This is the link between shoulder and elbow of a six-axis robot. Datum: shoulder axis and mid-plane; the elbow axis is parallel, 440 mm above.

- Shoulder, left: a reducer with a 104 mm body and 122 mm flange seats 55 mm out, with twelve M5 on 113 mm. Its motor, 80 mm square, reaches 54.5 mm to the right.
- Shoulder, right: a 100 x 10 mm bearing, inner face 57 mm out.
- Elbow: a casing 128 mm wide turns between a reducer (72 mm body, eight M4 on 80 mm, seat 80 mm out on the left) and a trunnion (72 mm pilot, four M4 on 80 mm) on the right.
- A 60 mm square motor lies across the link, 167 mm below the elbow axis and 12 mm behind it, belted on the left.
- Cables pass inside, on the right.
- The forearm, 100 mm wide, on an axis 35 mm above the elbow's, folds down in front, to 46 degrees below level when the link is upright.
- Peak torque: 333 N m at the shoulder, 157 N m at the elbow.
- The shoulder's fork is 146 mm wide inside. The link leans 66 degrees back and 100 forward in it; 2 degrees beyond, buffers in the link's right face meet a tongue on the fork, 57.5 mm from the axis.
- A 6 mm pin in the link's left cheek, 41 mm below the elbow axis, stops the casing.
- Hosed down; 600 a year.

Motors, cables and two joints all want the inside, so the link is a closed shell with a barrel below and a fork above. Its hollow is wider than its openings, which calls for sand cores: one for the room, one for the fork. A356 fills such walls and keeps the link light.

Strength is easily had. Midway the shell is 138 x 113 mm with 5.5 mm walls, and 333 N m gives about 7 MPa on its flat walls alone. The fork's left cheek, thinned to 5.5 mm over part of its height, takes the elbow drive's 157 N m alone and sees about 16 MPa.

The barrel has a 67 mm radius, which after draft leaves 3.6 mm round the mouth of the reducer's flange recess. The cheeks stand 130 mm apart, 1 mm clear of the casing on each side, and both have 72 mm bores, cut in line from one side. Rolled with a corner down, the folded forearm would clear the front below the fork by about 29 mm; a hollow there widens the gap to about 41 mm. Pockets in both cheeks, with blind M3 threads round them, let covers close over belt and cables.

CAD program (CadQuery, mm):

```python
"""Upper arm."""

import math
import cadquery as cq

UP, DOWN, FORE, LEFT, RIGHT = (0, 0, 1), (0, 0, -1), (1, 0, 0), (0, 1, 0), (0, -1, 0)
SIDES = (1, -1)  # left, right
UPPER_ARM = 440
J2_LIMITS = (-66, 100)
DRAFT = math.tan(math.radians(1.5))
PITCH = {3: 0.5, 4: 0.7, 5: 0.8}
LEAD_IN = 0.5
TIGHT = 0.02
DOWEL_GRIP = 0.02  # the hole that keeps an m6 dowel is reamed so much under size
COVER_THREAD = 5.7
LOBE = 5
MARK_W, MARK_DEEP = 2.2, 0.6  # the zero marks, two of which line up across each joint at 0 degrees
J2_GEAR = dict(od=122, pcd=113, n=12, screw=5, body=104)
J3_GEAR = dict(pcd=80, n=8, screw=4, body=72)
PINION = 24
BELT_PITCH, BELT_TEETH = 5, 91
OVERRUN = 2
J3_STOP_D, J3_STOP_R = 6, 41
BUFFER_LONG = 16
BUFFER_GROOVE = 9
J2_STOP_R, J2_STOP_TURN, J2_STOP_HALF, J2_STOP_DEEP = 57.5, 120, 9, 11  # degrees down from forward, and half of those that its tongue takes
J2_SUPPORT = dict(od=100, y=57)
J3_SUPPORT = dict(pilot=72, pcd=80, n=4, screw=4)
FORK_RELIEF, FORK_STOCK = 0.5, 2  # a fork's raw inner faces lie so far behind its two machined pads, which are cast so much higher
ARM_ROWS = [(-10, -62, 62, 69, 5, 3, 6), (20, -65, 62, 69, 6, 4, 7), (45, -67, 55, 69, 12, 11, 17), (75, -69.5, 48, 69, 18, 19, 27), (140, -72, 41, 69, 20, 22, 30),
            (185, -71, 38, 72, 20, 21, 31), (225, -68, 37.5, 92, 16, 14, 44), (265, -65, 39.5, 93, 9, 4, 38), (320, -61.5, 44, 94, 6, 4, 16),
            (440, -54, 54, 94, 4, 3, 6), (500, -54, 56, 94, 4, 3, 6)]
ARM_ROOM = [(25, -50, 44, 63, 14, 16, 26), (70, -63, 42, 63.5, 15, 19, 27), (140, -66.5, 35.5, 63.5, 15, 20, 27), (185, -65.5, 32.5, 66, 15, 20, 28),
            (230, -62, 31, 72, 12, 12, 28), (312, -56.5, 36, 72, 8, 6, 12)]
ARM_SCOOP = [(230, 39, 30), (270, 33.5, 52), (334, 25, 63)]  # z, floor, half width: the hollow in the front, which widens the gap to the folded forearm
BARREL_R, BARREL_HALF, BARREL_ROOM = 67, 71.5, (60, -53, 41)
J2_SEAT = 55
CHEEK_R, FORK_Z, ELBOW_GAP, ARM_FLOOR, ARM_SEAT, ELBOW_PAD = 50, 318, 65, 80, 88, 96
J3_WINDOW = (34, 32, 7)  # half length, half width and corner of the milled way for the motor
J3_PLATE_SCREWS = [(44, 10), (44, -10), (-39, 0)]  # from the motor's axis; a driver reaches the first two between the taut belt's runs
ARM_TAPS, FRONT_TAPS = [(-15, 100), (-15, 170)], [(27, -54, 115), (27, -54, 190)]  # for the user's equipment, on the right and on the front bevel
TAP_BOSS = 9.5  # it keeps a side thread blind, and is so slim that it freezes with the wall
ARM_TAIL = (-13, 0, -175)
COVER_FOOT, COVER_RIM = [(0, 0, 49), (175, 0, 45)], 4.5
COVER_SCREWS = [(-44, 0), (70, 42), (70, -42), (175, 39.5), (175, -39.5)]


def side(y):
    """The plane of a link's side view (x, z) at y."""
    return cq.Location(cq.Plane((0, y, 0), FORE, RIGHT))


def across_z(z):
    return cq.Location(cq.Vector(0, 0, z))


def rounded(corners):
    """A closed outline through corners (u, v, radius)."""
    points, ends, edges = [cq.Vector(u, v) for u, v, _ in corners], [], []
    for k, (point, (_, _, r)) in enumerate(zip(points, corners)):
        a, b = (points[k - 1] - point).normalized(), (points[(k + 1) % len(points)] - point).normalized()
        half = math.acos(a.dot(b)) / 2
        crest = point + (a + b).normalized() * (r / math.sin(half) - r) if r else point
        ends.append((point + a * (r / math.tan(half)), crest, point + b * (r / math.tan(half))))
    for k, (_, _, r) in enumerate(corners):
        edges += [cq.Edge.makeThreePointArc(*ends[k])] if r else []
        edges.append(cq.Edge.makeLine(ends[k][2], ends[(k + 1) % len(ends)][0]))
    return cq.Wire.assembleEdges(edges)


def hull(circles, inset=0.0):
    """The outline that a band takes round circles (u, v, radius), given anticlockwise."""
    ways, edges = [], []
    for (u, v, r), (u2, v2, r2) in zip(circles, circles[1:] + circles[:1]):
        ways.append(math.atan2(v2 - v, u2 - u) - math.acos((r - r2) / math.hypot(u2 - u, v2 - v)))

    def on(k, way):
        u, v, r = circles[k % len(circles)]
        return cq.Vector(u + (r - inset) * math.cos(way), v + (r - inset) * math.sin(way))

    for k, way in enumerate(ways):
        middle = ways[k - 1] + (way - ways[k - 1]) % math.tau / 2
        edges += [cq.Edge.makeThreePointArc(on(k, ways[k - 1]), on(k, middle), on(k, way)), cq.Edge.makeLine(on(k, way), on(k + 1, way))]
    return cq.Wire.assembleEdges(edges)


def corners(u0, u1, v0, v1, r):
    """The four circles of a rounded rectangle."""
    return [(u1 - r, v0 + r, r), (u1 - r, v1 - r, r), (u0 + r, v1 - r, r), (u0 + r, v0 + r, r)]


def arc_slot(r, width, half):
    """A curved slot about the origin, whose round ends are centred so many degrees to each side of x."""
    w, end = width / 2, math.radians(half)
    tip_r, tip = math.hypot(r, w), end + math.atan2(w, r)

    def on(radius, turn):
        return cq.Vector(radius * math.cos(turn), radius * math.sin(turn))

    return cq.Wire.assembleEdges([
        cq.Edge.makeThreePointArc(on(r + w, -end), on(r + w, 0), on(r + w, end)),
        cq.Edge.makeThreePointArc(on(r + w, end), on(tip_r, tip), on(r - w, end)),
        cq.Edge.makeThreePointArc(on(r - w, end), on(r - w, 0), on(r - w, -end)),
        cq.Edge.makeThreePointArc(on(r - w, -end), on(tip_r, -tip), on(r + w, -end))])


def section(u0, u1, half, r, bevel_u=0, bevel_v=0):
    """A link's section: u0 to u1 deep, 2 x half wide, with draft to both sides of the parting and rounded or bevelled corners."""
    lean = (half - bevel_v) * DRAFT
    if bevel_u:
        upper = [(u1 - lean, half - bevel_v, r), (u1 - lean - bevel_u, half, r), (u0 + lean + bevel_u, half, r), (u0 + lean, half - bevel_v, r)]
    else:
        upper = [(u1 - lean, half, r), (u0 + lean, half, r)]
    return rounded([(u1, 0, 0), *upper, (u0, 0, 0), *[(u, -v, r) for u, v, r in upper[::-1]]])


def even(rows, step=5):
    """Rows at even steps, on curves that pass through the given ones and never overshoot them."""
    rates = [[(v - u) / (b[0] - a[0]) for u, v in zip(a, b)] for a, b in zip(rows, rows[1:])]
    slopes = [rates[0], *([2 * p * q / (p + q) if p * q > 0 else 0 for p, q in zip(a, b)] for a, b in zip(rates, rates[1:])), rates[-1]]
    length, out = rows[-1][0] - rows[0][0], []
    count = min(round(length / step), 50)
    for i in range(count + 1):
        at = rows[0][0] + length * i / count
        k = min(sum(r[0] <= at for r in rows), len(rates)) - 1
        h = rows[k + 1][0] - rows[k][0]
        t = (at - rows[k][0]) / h
        out.append([(1 + 2 * t) * (1 - t) ** 2 * a + t * (1 - t) ** 2 * h * p + t * t * (3 - 2 * t) * b + t * t * (t - 1) * h * q
                    for a, b, p, q in zip(rows[k], rows[k + 1], slopes[k], slopes[k + 1])])
    return out


def flowing(rows):
    """A smooth body through rows (place, then the sizes of its section)."""
    return cq.Workplane(obj=cq.Solid.makeLoft([section(*sizes).moved(across_z(at)) for at, *sizes in even(rows)]))


def slab(circles, half):
    """A side view drawn out to both sides of the parting, with draft."""
    return cq.Workplane(obj=cq.Solid.makeLoft([hull(circles, abs(y) * DRAFT).moved(side(y)) for y in (-half, 0, half)], True))


def tapered(circles, plane, start, end):
    """An outline drawn from start to end, narrowing by the draft."""
    return cq.Solid.makeLoft([hull(circles).moved(plane(start)), hull(circles, abs(end - start) * DRAFT).moved(plane(end))], True)


def peg(d, start, end):
    """A round boss or core of diameter d at start, narrowing toward end."""
    way = cq.Vector(end) - cq.Vector(start)
    return cq.Solid.makeCone(d / 2, d / 2 - way.Length * DRAFT, way.Length, cq.Vector(start), way)


def turned(profile):
    """A profile (radius, z) revolved about z."""
    return cq.Workplane("XZ").polyline(profile).close().revolve(360, (0, 0), (0, 1)).val()


def barrel(r, half, seam):
    """A joint's barrel about y, with draft to both ends."""
    body = turned([(0, -half), (r - half * DRAFT, -half), (r, 0), (r - half * DRAFT, half), (0, half)])
    return body.moved(cq.Location(cq.Plane((0, 0, 0), seam, LEFT)))


def notch(spot, r):
    """Two circles that lead from a screw out over the nearest edge of its cover."""
    (u, _, r1), (u2, _, r2) = COVER_FOOT
    way = math.copysign(math.acos((r1 - r2) / (u2 - u)), spot[1]) if spot[1] else math.pi
    return [(*spot, r), (spot[0] + 14 * math.cos(way), spot[1] + 14 * math.sin(way), r)]


def opening():
    """What lies inside the rim under a cover, with a lobe round each screw."""
    inside = cq.Face.makeFromWires(hull(COVER_FOOT, COVER_RIM))
    for spot in COVER_SCREWS:
        inside = inside.cut(cq.Face.makeFromWires(hull(notch(spot, LOBE))))
    rim = max(inside.Faces(), key=lambda f: f.Area()).outerWire()
    return rim.offset2D(-3.4)[0].offset2D(3.4)[0]


def frame(point, out, x=None):
    """The frame at a point whose z looks out of the face."""
    return cq.Location(cq.Plane(cq.Vector(point), cq.Vector(x or (UP if out[0] else FORE)), cq.Vector(out)))


def spots(place, points):
    return [(place * cq.Location(cq.Vector(*point))).toTuple()[0] for point in points]


def ring(centre, out, pcd, n):
    turns = [math.radians(180 / n + 360 * k / n) for k in range(n)]
    return spots(frame(centre, out), [(pcd / 2 * math.cos(t), pcd / 2 * math.sin(t)) for t in turns])


def holes(kind, d, depth, out, points):
    """The cutters of equal holes that go in at points of a face."""
    r = d / 2
    wall = [(r, 0), (r, -depth)]
    if kind == "tap":
        drill, deep = round(d - PITCH[d] + 0.01, 1), depth + 2 * PITCH[d]
        wall += [(drill / 2, -depth), (drill / 2, -deep)]
    elif kind == "ream":
        wall += [(r - 0.1, -depth), (r - 0.1, -depth - 0.6)]
    elif kind == "bore":
        wall = [(r + LEAD_IN, 0), (r, -LEAD_IN), (r, -depth)]
    cutter = turned([(0, 0), *wall, (0, wall[-1][1])])
    return cq.Compound.makeCompound([cutter.moved(frame(point, out)) for point in points])


def pocket(rim, depth, out):
    return cq.Solid.extrudeLinear(cq.Face.makeFromWires(rim), cq.Vector(out) * -depth)


def zero_mark(start, way, length, out, depth, width=MARK_W):
    """A groove whose floor runs from start along the way."""
    place = frame(cq.Vector(start) + cq.Vector(out) * depth, out, way)
    return pocket(hull([(width / 2, 0, width / 2), (length, 0, width / 2)]).moved(place), depth, out)


def cheek(s):
    """The pocket under a side cover, and the blind threads for its screws."""
    out, name = (0, s, 0), "left" if s > 0 else "right"
    place = frame((0, s * ARM_SEAT, UPPER_ARM), out, ARM_TAIL)
    return {f"{name} pocket": pocket(opening().moved(place), ARM_SEAT - ARM_FLOOR, out),
            f"{name} cover screws": holes("tap", 3, COVER_THREAD, out, spots(place, COVER_SCREWS))}


def motor_window(size, stock=0):
    long, wide, r = size
    return corners(stock - long, long - stock, stock - wide, wide - stock, r)


ARM_WAY = cq.Vector(ARM_TAIL).normalized()
J3_CENTRES = (BELT_TEETH - PINION) * BELT_PITCH / 2  # the distance of the two equal pulleys at which the belt is taut
J3_AXIS = (0, ARM_FLOOR, UPPER_ARM)
J3_MOTOR_SPOT = cq.Vector(J3_AXIS) + ARM_WAY * J3_CENTRES
J3_MOTOR = frame(J3_MOTOR_SPOT, LEFT, ARM_WAY * -1)
ARM_CLIP, ARM_EARTH = (5, -ARM_FLOOR, 321), (-32, -ARM_FLOOR, 324)
J2_TRACK = frame((0, -BARREL_HALF, 0), RIGHT) * cq.Location((0, 0, 0), (0, 0, 1), sum(J2_LIMITS) / 2 - J2_STOP_TURN)
TRACK_END = (J2_LIMITS[1] - J2_LIMITS[0]) / 2 + OVERRUN + J2_STOP_HALF + math.degrees((BUFFER_LONG + 0.1) / J2_STOP_R)
BUFFER_SCREWS = spots(J2_TRACK, [(J2_STOP_R * math.cos(math.radians(s * TRACK_END)), J2_STOP_R * math.sin(math.radians(s * TRACK_END)), -J2_STOP_DEEP)
                                 for s in SIDES])
ARM_CUTS = {
    "flange recess": holes("sink", J2_GEAR["od"] + 1, BARREL_HALF - J2_SEAT, LEFT, [(0, BARREL_HALF, 0)]),
    "J2 bore": holes("bore", J2_GEAR["body"], J2_SEAT - BARREL_ROOM[2] + 0.5, LEFT, [(0, J2_SEAT, 0)]),
    "J2 screws": holes("tap", J2_GEAR["screw"], 16, LEFT, ring((0, J2_SEAT, 0), LEFT, J2_GEAR["pcd"], J2_GEAR["n"])),
    "bearing seat": holes("bore", J2_SUPPORT["od"] - TIGHT, BARREL_HALF - J2_SUPPORT["y"], RIGHT, [(0, -BARREL_HALF, 0)]),
    "bearing shoulder": holes("sink", J2_SUPPORT["od"] - 5, 4.5, RIGHT, [(0, -J2_SUPPORT["y"], 0)]),
    "buffer groove": pocket(arc_slot(J2_STOP_R, BUFFER_GROOVE, TRACK_END).moved(J2_TRACK), J2_STOP_DEEP, RIGHT),
    "buffer screws": holes("tap", 3, 8.5, RIGHT, BUFFER_SCREWS),
    "J2 zero mark": zero_mark((0, MARK_DEEP - ARM_ROWS[3][3], BARREL_R - 2.5), UP, 12, RIGHT, 3.5),
    **cheek(1),
    **cheek(-1),
    "J3 bore": holes("bore", J3_GEAR["body"], ARM_FLOOR - ELBOW_GAP + FORK_STOCK + 0.5, LEFT, [J3_AXIS]),
    "J3 screws": holes("tap", J3_GEAR["screw"], 9.5, LEFT, ring(J3_AXIS, LEFT, J3_GEAR["pcd"], J3_GEAR["n"])),
    "motor window": pocket(hull(motor_window(J3_WINDOW)).moved(J3_MOTOR), 22, LEFT),
    "motor plate screws": holes("tap", 4, 9.5, LEFT, spots(J3_MOTOR, J3_PLATE_SCREWS)),
    "trunnion pilot": holes("bore", J3_SUPPORT["pilot"], ARM_FLOOR - ELBOW_GAP + FORK_STOCK + 0.5, RIGHT, [(0, -ARM_FLOOR, UPPER_ARM)]),
    "trunnion screws": holes("tap", J3_SUPPORT["screw"], 9.5, RIGHT, ring((0, -ARM_FLOOR, UPPER_ARM), RIGHT, J3_SUPPORT["pcd"], J3_SUPPORT["n"])),
    "left fork face": holes("sink", ELBOW_PAD + 2, FORK_STOCK + 1, LEFT, [(0, ELBOW_GAP, UPPER_ARM)]),
    "right fork face": holes("sink", ELBOW_PAD + 2, FORK_STOCK + 1, RIGHT, [(0, -ELBOW_GAP, UPPER_ARM)]),
    "stop pin": holes("ream", J3_STOP_D - DOWEL_GRIP, ARM_FLOOR - ELBOW_GAP + 1, LEFT, [(0, ARM_FLOOR, UPPER_ARM - J3_STOP_R)]),
    "J3 zero mark": zero_mark((0, -ELBOW_GAP, UPPER_ARM + CHEEK_R - MARK_DEEP), UP, 5, RIGHT, ARM_SEAT - ELBOW_GAP, 7),
    "clip screw": holes("tap", 4, 7, RIGHT, [ARM_CLIP]),
    "earth screw": holes("tap", 4, 7, RIGHT, [ARM_EARTH]),
    "equipment seats": holes("sink", 10, 3, RIGHT, [(x, -71, z) for x, z in ARM_TAPS]),
    "equipment threads": holes("tap", 4, 6, RIGHT, [(x, -68, z) for x, z in ARM_TAPS]),
    "front equipment seats": holes("sink", 8, 12, FORE, [(x + 12, y, z) for x, y, z in FRONT_TAPS]),
    "front equipment threads": holes("tap", 4, 6, FORE, FRONT_TAPS)}


def arm_outside():
    arm = (flowing(ARM_ROWS)
           .intersect(slab([(0, UPPER_ARM, CHEEK_R + 2), (-10, 0, 130)], ARM_SEAT))
           .union(barrel(BARREL_R, BARREL_HALF, DOWN)))
    for s in SIDES:  # each cheek is thinned between the motor and the elbow
        arm = arm.cut(tapered(corners(-38, 26, FORK_Z + 16, UPPER_ARM - 48, 10), side, s * (ARM_SEAT + 5), s * (ELBOW_GAP + 6)))
    return arm


def arm_scoop(wall=0):
    return cq.Solid.makeLoft([section(floor - wall, 74, half + wall, 8 + wall).moved(across_z(z)) for z, floor, half in ARM_SCOOP])


def arm_room():
    r, right, left = BARREL_ROOM
    room = flowing(ARM_ROOM)
    for y in (right, left):
        room = room.cut(peg(2 * BARREL_R, (0, y, 0), (0, 2 * y, 0)))
    for x, z in ARM_TAPS:
        room = room.cut(peg(TAP_BOSS, (x, -70, z), (x, -57, z)))
    for x, y, z in FRONT_TAPS:
        room = room.cut(peg(15, (x + 12, y, z), (x - 10.5, y, z)))
    room = room.cut(arm_scoop(5.5))
    room = room.union(cq.Solid.makeCylinder(r, left - right).moved(frame((0, right, 0), LEFT, DOWN)))
    for x, y, z in BUFFER_SCREWS:  # their threads stay blind
        room = room.cut(peg(12, (x, y, z), (x, y + 13, z)))
    room = room.union(peg(J2_GEAR["body"] - 4, (0, left - 2, 0), (0, BARREL_HALF + 20, 0)))
    room = room.union(peg(J2_SUPPORT["od"] - 9, (0, right + 2, 0), (0, -BARREL_HALF - 20, 0)))
    for s, stock in zip(SIDES, (2, 0)):  # windows for the motor and the cable
        window = frame((J3_MOTOR_SPOT.x, 0, J3_MOTOR_SPOT.z), (0, s, 0), ARM_WAY * -1)
        room = room.union(tapered(motor_window(J3_WINDOW, stock), across_z, 58, ARM_SEAT + 15).moved(window))
    return room


def arm_fork():
    fork = slab(corners(-85, 80, FORK_Z, UPPER_ARM + CHEEK_R + 22, 12), ELBOW_GAP + FORK_RELIEF).edges("<Y or >Y").fillet(8)
    for s in SIDES:  # what the core leaves standing round the axis, to be machined
        fork = fork.cut(peg(ELBOW_PAD, (0, s * (ELBOW_GAP + 2 * FORK_RELIEF), UPPER_ARM), (0, s * (ELBOW_GAP - FORK_STOCK), UPPER_ARM)))
    fork = fork.union(arm_scoop())
    for s in SIDES:
        fork = fork.union(peg(J3_GEAR["body"] - 4, (0, s * (ELBOW_GAP - 3), UPPER_ARM), (0, s * (ARM_SEAT + 15), UPPER_ARM)))
    return fork


piece = arm_outside().cut(arm_room(), clean=False).cut(arm_fork(), clean=False)
for cut in ARM_CUTS.values():
    piece = piece.cut(cut, clean=False)

result = piece
```
